The middle section of a robot's upper arm, between two end pieces that are already settled.

- Length between the end pieces: 534 mm.
- Each end piece enters by 6 mm with a spigot of 149.7 mm.
- Outside, the shoulder end piece finishes at 162 mm and the elbow end piece at 156 mm. The surface should run on without a step.
- A wire bundle of 9.5 mm passes through.
- Bending moment up to 1290 N m, highest at the shoulder end.
- Every gram also loads the shoulder drive.
- The joints at both ends must be permanent and watertight.
- Hose cleaning; people may touch it.
- 500 a year.

A large thin tube is the lightest answer to bending, and the spigots already ask for a bore of 150 mm. I take extruded 6061-T6 tube with a bore of 145 mm and turn it to size inside and out: an extruded bore this large can be half a millimetre off, more than the play at the spigots.

The wall starts at 6 mm by the shoulder, where the moment is highest and the surface has to meet 162 mm. It falls to 3 mm over roughly the first quarter and stays there, at 156 mm outside. Even if the thin part saw the full 1290 N m, its section modulus of 54,100 mm³ gives 24 MPa. That leaves room for the softened metal beside a weld.

6061 welds well. The square ends butt against the end pieces, whose spigots centre the tube with 0.3 mm of play and back the seam.

The model, in CadQuery:

```python
"""Upper arm tube, along z: its shoulder end lies at z = 79, its elbow end at z = 613. z = 0 is the face where the shoulder end piece meets the joint."""

import math
import cadquery as cq

STUB_FACE = 107  # distance from the shoulder's axis to z = 0

# Radii, and distances from the shoulder's axis; the third number is a blend radius
UPPER_ARM_OUTLINE = [(81.5, 172), (78, 290, 2000)]
UPPER_ARM_BORE, UPPER_ARM_WELDS = 150, (186, 720)

(root_radius, root_end), (skin_radius, taper_end, blend) = UPPER_ARM_OUTLINE
near, far = UPPER_ARM_WELDS
taper = math.atan2(root_radius - skin_radius, taper_end - root_end)
run = blend * math.tan(taper / 2)  # from the corner to each end of its blend

# The tube's ends are welded and stay square
tube = (
    cq.Workplane("XZ", origin=(0, 0, -STUB_FACE))
    .moveTo(UPPER_ARM_BORE / 2, near)
    .lineTo(skin_radius + (taper_end - near) * math.tan(taper), near)
    .lineTo(skin_radius + run * math.sin(taper), taper_end - run * math.cos(taper))
    .tangentArcPoint((skin_radius, taper_end + run), relative=False)
    .lineTo(skin_radius, far)
    .lineTo(UPPER_ARM_BORE / 2, far)
    .close()
    .revolve(360, (0, 0), (0, 1))
)

result = tube
```
